Two shafts a year, left and right alike, take the torque from a gearbox to a rover's track sprocket. Distances run outward from the gearbox's middle plane, where the other shaft begins on the far side.

- 0 to 6.2 mm: brass bush, 3.0 mm bore.
- 6.4 to 14.4 mm: a gear with a 3.15 mm bore that must spin freely, 12 times as fast as the shaft.
- From 14.6 mm: the driving gear's inner face. Its hub has a 3.5 mm round bore and an M3 set screw at 20.2 mm.
- 22.4 to 25.1 mm: outer bearing, 3.55 mm bore.
- 40.5 to 46.5 mm: the nylon sprocket's hexagon socket, 2.96 mm across flats; then a blind 2.8 mm round seat to 50.5 mm.

A jammed track gives 0.28 N m and pulls sideways with 17 N at 44.5 mm. The sprocket must not work its way off.

The socket asks for a 3 mm hexagon, so I start from drawn bar of that size in free-cutting steel and turn only the ends. The hexagon's corners measure 3.46 mm, which lets it run in the 3.55 mm bearing and slip through the hub, and gives the set screw a flat.

The inner end is turned to 2.95 mm, from 0.5 to 14.6 mm. It runs in the bush and carries the free gear. Its shoulder lies level with the driving gear's face, so the fitter sets the gear flush with it.

At the outer end two saw-tooth barbs of 2.9 mm bite into the 2.8 mm seat. They slope toward the tip, so the sprocket goes on more easily than it comes off, while the hexagon takes the torque.

The worst bending is at the outer bearing's face: 17 x 19.4 = 330 N mm on 2.8 mm³, about 120 MPa. With the torsion it comes to some 150 MPa, well below the steel's yield.

The model, in FreeCAD:

```python
"""Output shaft. z runs outward from its inner end, which lies 0.5 mm from the gearbox's middle plane. The driving gear's face is set flush with the journal's shoulder, next to the free gear, and so places the hub."""

import math

import FreeCAD as App
import Part
from FreeCAD import Vector

LEAD_IN = 0.3
END_PLAY = 0.2
GEAR_SHAFT_D = 2.95
STEPPED_L = 8
FIRST_Y = 6.4
FINAL_Y = FIRST_Y + STEPPED_L + END_PLAY
HEX_AF, OUTPUT_L, OUTPUT_Y = 3, 50, 0.5  # 3 mm hexagon shafts, 101 mm from tip to tip
BARBS, BARB_D, BARB_ROOT, BARB_PITCH, BARB_GAP, BARB_LAND = 2, 2.9, 2.5, 2, 0.8, 0.3  # saw teeth turned on the outer end
BARBED_L = BARBS * BARB_PITCH


def outline(points):
    return Part.Face(Part.makePolygon(points + points[:1]))


def turned(points):
    """Revolves the section (radius, z) about z."""
    section = outline([Vector(radius, 0, z) for radius, z in points])
    return section.revolve(Vector(0, 0, 0), Vector(0, 0, 1), 360)


def hexagon(across_flats):
    corner = across_flats / math.sqrt(3)
    angles = [math.radians(60 * i) for i in range(6)]
    return outline([Vector(corner * math.cos(a), corner * math.sin(a), 0) for a in angles])


journal, r, neck = FINAL_Y - OUTPUT_Y, GEAR_SHAFT_D / 2, OUTPUT_L - BARBED_L
barbs = [(d / 2, neck + k * BARB_PITCH + z) for k in range(BARBS) for d, z in ((BARB_ROOT, BARB_GAP), (BARB_D, BARB_GAP), (BARB_D, BARB_GAP + BARB_LAND), (BARB_ROOT, BARB_PITCH))]
shaft = hexagon(HEX_AF).extrude(Vector(0, 0, OUTPUT_L))
shaft = shaft.common(turned([(0, 0), (r - LEAD_IN, 0), (r, LEAD_IN), (r, journal), (2, journal), (2, neck + BARB_ROOT / 2 - 2), (BARB_ROOT / 2, neck), *barbs, (0, OUTPUT_L)]))

result = shaft.removeSplitter()
Part.show(result)
```
